- Main structure of a 60 g quadcopter; 50 a year. Datum: centre of the underside, x left, y aft, z up; mm.
- Motors: cans 8.5 dia x 20 at (±42.5, ±31.5), feet at z 1.6. They run warm, are changed by hand, and two leads leave each foot towards the body.
- Standoffs, 5.5 across flats, at z 4.2 on (±9.5, -17.5) and (±11.7, 17.3); M3 countersunk screws from below, flush.
- Controller 20 x 33.5, centred at y 1, underside z 3.4, on 2 thick pads at (0, -11.6), (0, 13.6), (±7.5, -0.2). USB grip 10.6 wide, aft of y 19.
- Camera: two boards 19 x 0.8, 4.7 apart, leaning back 8°. Front foot at y -31.5, z 3.3; rear board 1 longer. A 2.6 wide rubber band holds it.
- Cell, 25 wide, beneath; strap 10 x 0.8 at y -3.
- Landing: 2.7 N down per motor. Dry use.

Fifty a year suits filament printing. I choose ABS because the cans run warm, and print it flat on the underside so that the arms bend along their layers.

Each arm is two rails, 2.4 x 2.6, with a 3.4 slot. Over the rear arms' 31 mm, 2.7 N gives 17 MPa; I allow 22. The slot continues as a slit through the motor cup, which lets the leads out and lets the 8.4 bore spring onto the 8.5 can. A ledge 1.6 high sets the motor's height, and its 6.4 opening lets a worn one be pushed out.

The rear arms aim at the rear standoffs, so the body can stop at y 20.4. Bosses 4.2 high carry the standoffs, and collars 3 high stop the controller 0.4 down. Its bay is 20.8 wide with a 1.4 floor.

The camera seat slopes 20°: 8° of lean plus 12° for the longer rear board. Slotted posts take that board's edges, and the band hooks under a tongue in the seat's window.

The part in build123d (millimetres):

```python
"""Frame."""

from math import atan2, cos, degrees, hypot, radians, tan
from build123d import *

MOTOR_X, MOTOR_Y = 42.5, 31.5
FRONT_SCREW, REAR_SCREW = (9.5, -17.5), (11.7, 17.3)
SCREWS = [(side * x, y) for x, y in (FRONT_SCREW, REAR_SCREW) for side in (-1, 1)]
SWEEP = degrees(atan2(MOTOR_Y - REAR_SCREW[1], MOTOR_X - REAR_SCREW[0]))  # the rear arms aim at the rear screws
ROTORS = {
    "front right": (-MOTOR_X, -MOTOR_Y, 0, 1, -7),
    "front left": (MOTOR_X, -MOTOR_Y, 180, -1, 12),
    "rear left": (MOTOR_X, MOTOR_Y, 180 + SWEEP, 1, -10),
    "rear right": (-MOTOR_X, MOTOR_Y, -SWEEP, -1, 6),
}
RAIL_W, RAIL_H, RAIL_EDGE, SLOT_W = 2.4, 2.6, 0.4, 3.4
ARM_W = 2 * RAIL_W + SLOT_W
ARM_FILLET = 2
CUP_D, CUP_H, CUP_BORE, LEAD_IN = 10.8, 10.6, 8.4, 0.3  # the slit cup springs on an 8520 motor can; left as printed, its bore is 0.1 to 0.2 tighter still
LEDGE_H, LEDGE_BORE = 1.6, 6.4  # sets the motor's height and shields its leads
BODY_HALF, BODY_H = 12.8, 3.4
BAY_HALF = BODY_HALF - RAIL_W
BAY_FRONT, BAY_REAR, TAIL_Y = -15.6, 16.6, 20.4  # room under the controller
FLOOR_T, FLOOR_WINDOW, FLOOR_PITCH = 1.4, (6, 6), (9.5, 10.4)  # carries the controller's pads and keeps its pins off the cell
BOSS_D, BOSS_H, SCREW_HOLE = 6, 4.2, 3.3  # each spacer stands flat on its boss
COLLAR_D, COLLAR_H = 8.2, 3  # ties the boss into the arm, and stops the controller 0.4 down when a plug is pushed in
SINK_D = 6  # takes the base screw's head flush with the underside
USB_NOTCH_W, USB_NOTCH_Y = 11.6, 19  # clears a micro-B plug's grip of 10.6 x 8.5
NOSE_Y, NOSE_H, NOSE_FLAT = -MOTOR_Y - ARM_W / 2, 4, 2.2
LIP_L, LIP_H = 1.2, 2
CHEEK = [(-28, 4.8), (-23, 4.8), (-21, BODY_H)]  # y, z of the side rails' crest beside the camera
SEAT_ANGLE = 20
BACKREST_H, BACKREST_Y = 6.4, -23.4  # behind the transmitter board
POST_TOP, POST_WALL = 8, 1.6  # a post beside each edge of the transmitter board; heights run up the camera
JAW_TOP, JAW_LAP, JAW_PLAY, SIDE_PLAY = 3, 1, 0.2, 0.15  # each post's jaw reaches round in front of that edge
BAND_WINDOW, HOOK_W, HOOK_L, HOOK_T = (13.2, 4.8), 5, 4, 1.4  # the band drops through the seat and slips under a tongue of it
HOLDER_Y, HOLDER_BAR, HOLDER_H, HOLDER_PLAY = -3, 2, 2.6, 0.3  # strap holders
CAMERA_Y, CAMERA_TILT = -31.5, 8
CAM_W = 19
CAM_T = 0.8
CAM_PITCH = 4.7
CAM_DROP = CAM_PITCH * tan(radians(SEAT_ANGLE - CAMERA_TILT))  # both boards stand on the sloping seat
BAND_W = 2.6
BAND_PLAY = 0.4
CELL_W = 25
STRAP_W = 10
STRAP_T = 0.8
HOLDER_X = CELL_W / 2 + STRAP_T + HOLDER_PLAY


def seat_height(y):
    return NOSE_H - (y - NOSE_Y - NOSE_FLAT) * tan(radians(SEAT_ANGLE))


CAMERA = Pos(0, CAMERA_Y, seat_height(CAMERA_Y)) * Rot(-CAMERA_TILT, 0, 0)
BAND_Y = (CAM_T + CAM_PITCH) / 2
UP = (Align.CENTER, Align.CENTER, Align.MIN)
DOWN = (Align.CENTER, Align.CENTER, Align.MAX)


def facing(y):
    """A sketch plane across the camera at y: x, z as they are, and the normal forward."""
    return Plane.XZ.offset(-y)


toe, heel = ((CAMERA * Pos(0, y, -CAM_DROP)).position for y in (CAM_PITCH, CAM_PITCH + CAM_T))  # the transmitter board's lower edges
rest_y = heel.Y + (BACKREST_H - heel.Z) * tan(radians(CAMERA_TILT))
with BuildPart() as frame:
    # twin-rail arms
    for x, y, heading, *_ in ROTORS.values():
        length = MOTOR_X - BAY_HALF if y < 0 else hypot(MOTOR_X - REAR_SCREW[0], MOTOR_Y - REAR_SCREW[1])
        with BuildSketch(Plane(Location((x, y, 0), heading) * Plane.YZ.location)) as rails:
            with GridLocations(RAIL_W + SLOT_W, 0, 2, 1):
                Rectangle(RAIL_W, RAIL_H, align=(Align.CENTER, Align.MIN))
            chamfer(rails.vertices().group_by(Axis.Y)[-1], RAIL_EDGE)
        extrude(amount=length)
    # body plate, blended into the arms
    front_root = -MOTOR_Y + ARM_W / 2 - RAIL_EDGE
    rear_edge = lambda x: REAR_SCREW[1] + (x - REAR_SCREW[0]) * tan(radians(SWEEP)) - (ARM_W / 2 - RAIL_EDGE) / cos(radians(SWEEP))
    reach = BODY_HALF + 2 * ARM_FILLET
    with BuildSketch() as plate:
        Polygon((0, NOSE_Y), (BODY_HALF, NOSE_Y), (BODY_HALF, front_root - 1), (reach, front_root - 1), (reach, front_root), (BODY_HALF, front_root),
                (BODY_HALF, rear_edge(BODY_HALF)), (reach, rear_edge(reach)), (reach, rear_edge(reach) + 1), (BODY_HALF, rear_edge(BODY_HALF) + 1),
                (BODY_HALF, TAIL_Y), (0, TAIL_Y), align=None)
        fillet([v for v in plate.vertices() if abs(v.X - BODY_HALF) < 0.01 and min(abs(v.Y - front_root), abs(v.Y - rear_edge(BODY_HALF))) < 0.01], ARM_FILLET)
        mirror(about=Plane.YZ)
    extrude(amount=RAIL_H)
    # side rails, rising beside the camera
    with BuildSketch(Plane.YZ.offset(BAY_HALF), Plane.YZ.offset(-BODY_HALF)):
        Polygon((NOSE_Y, 0), (REAR_SCREW[1], 0), (REAR_SCREW[1], BODY_H), *reversed(CHEEK), (NOSE_Y, NOSE_H), align=None)
    extrude(amount=RAIL_W)
    # camera seat with its backrest, and the lip under the lens
    with BuildSketch(Plane.YZ):
        with Locations((NOSE_Y, heel.Z)):
            Rectangle(BACKREST_Y - NOSE_Y, BACKREST_H, align=(Align.MIN, Align.MIN))
    extrude(amount=BAY_HALF, both=True, mode=Mode.SUBTRACT)
    with BuildSketch(Plane.YZ):
        Polygon((NOSE_Y, 0), (BACKREST_Y, 0), (BACKREST_Y, BACKREST_H), (rest_y, BACKREST_H), (heel.Y, heel.Z), (toe.Y, toe.Z),
                (NOSE_Y + NOSE_FLAT, NOSE_H), (NOSE_Y, NOSE_H), align=None)
    extrude(amount=BAY_HALF, both=True)
    with Locations((0, NOSE_Y - LIP_L / 2)):
        Box(2 * BODY_HALF, LIP_L, LIP_H, align=UP)
    # slotted posts, down which the transmitter board slides
    post_w, slot_front, slot_rear = JAW_LAP + SIDE_PLAY + POST_WALL, CAM_PITCH - JAW_PLAY, CAM_PITCH + CAM_T
    with BuildSketch(Plane(CAMERA * Plane.YZ.location).offset(CAM_W / 2 - JAW_LAP), Plane(CAMERA * Plane.YZ.location).offset(JAW_LAP - CAM_W / 2 - post_w)):
        Polygon((slot_front - POST_WALL, -2 * CAM_DROP), (slot_rear + POST_WALL, -2 * CAM_DROP), (slot_rear + POST_WALL, POST_TOP), (slot_front, POST_TOP),
                (slot_front, JAW_TOP), (slot_front - POST_WALL, JAW_TOP), align=None)
    extrude(amount=post_w)
    with BuildSketch(Plane(CAMERA * Plane.YZ.location)):
        Polygon((slot_front, -CAM_DROP), (slot_rear, -CAM_DROP), (slot_rear, POST_TOP - 2 * LEAD_IN), (slot_rear + LEAD_IN, POST_TOP), (slot_front - LEAD_IN, POST_TOP),
                (slot_front - LEAD_IN, JAW_TOP), (slot_front, JAW_TOP - 2 * LEAD_IN), align=None)
    extrude(amount=CAM_W / 2 + SIDE_PLAY, both=True, mode=Mode.SUBTRACT)
    with BuildSketch(Plane(CAMERA * facing(slot_front).location)):
        with Locations((0, POST_TOP)):
            Trapezoid(CAM_W + 2 * (SIDE_PLAY + LEAD_IN), 2 * LEAD_IN, 60, rotation=180, align=(Align.CENTER, Align.MIN))
    extrude(amount=slot_front - slot_rear, mode=Mode.SUBTRACT)
    # window in the seat, and the tongue that the band hooks under
    with BuildSketch(Plane(CAMERA)):
        with Locations((0, BAND_Y + BAND_W / 2 + BAND_PLAY)):
            Rectangle(*BAND_WINDOW, align=(Align.CENTER, Align.MAX))
    extrude(amount=NOSE_H, both=True, mode=Mode.SUBTRACT)
    with Locations((0, toe.Y)):
        Box(HOOK_W, HOOK_L, HOOK_T, align=(Align.CENTER, Align.MAX, Align.MIN))
    # bay under the controller
    with Locations((0, (BAY_FRONT + BAY_REAR) / 2, FLOOR_T)):
        Box(2 * BAY_HALF, BAY_REAR - BAY_FRONT, BODY_H, align=UP, mode=Mode.SUBTRACT)
    with BuildSketch():
        with GridLocations(*FLOOR_PITCH, 2, 2):
            RectangleRounded(*FLOOR_WINDOW, ARM_FILLET)
    extrude(amount=FLOOR_T, mode=Mode.SUBTRACT)
    with Locations((0, USB_NOTCH_Y)):
        Box(USB_NOTCH_W, TAIL_Y - USB_NOTCH_Y, RAIL_H, align=(Align.CENTER, Align.MIN, Align.MIN), mode=Mode.SUBTRACT)
    # bosses for the spacers, countersunk from below
    with Locations(*SCREWS):
        Cylinder(COLLAR_D / 2, COLLAR_H, align=UP)
        Cylinder(BOSS_D / 2, BOSS_H - LEAD_IN, align=UP)
        with Locations((0, 0, BOSS_H)):
            Cone(BOSS_D / 2, BOSS_D / 2 - LEAD_IN, LEAD_IN, align=DOWN)
        with Locations(Rot(180, 0, 0)):
            CounterSinkHole(SCREW_HOLE / 2, SINK_D / 2, BOSS_H, 90)
    # strap holders
    slot = STRAP_W + 4 * HOLDER_PLAY
    with Locations((0, HOLDER_Y)):
        with GridLocations(BAY_HALF + HOLDER_X + HOLDER_BAR, 0, 2, 1):
            Box(HOLDER_X + HOLDER_BAR - BAY_HALF, slot + 2 * HOLDER_BAR, HOLDER_H, align=UP)
        with GridLocations(2 * HOLDER_X - STRAP_T - 2 * HOLDER_PLAY, 0, 2, 1):
            Box(STRAP_T + 2 * HOLDER_PLAY, slot, BODY_H, align=UP, mode=Mode.SUBTRACT)
    # motor cups, slit toward the arm so that they spring and let the leads out
    cups = [Location((x, y, 0), heading) for x, y, heading, *_ in ROTORS.values()]
    with Locations(*cups):
        Cylinder(CUP_D / 2, CUP_H, align=UP)
        Cylinder(LEDGE_BORE / 2, CUP_H, align=UP, mode=Mode.SUBTRACT)
        with Locations((0, 0, CUP_H)):
            CounterSinkHole(CUP_BORE / 2, CUP_BORE / 2 + LEAD_IN, CUP_H - LEDGE_H, 60)
        Box(CUP_D, SLOT_W, CUP_H, align=(Align.MIN, Align.CENTER, Align.MIN), mode=Mode.SUBTRACT)

result = frame.part
```
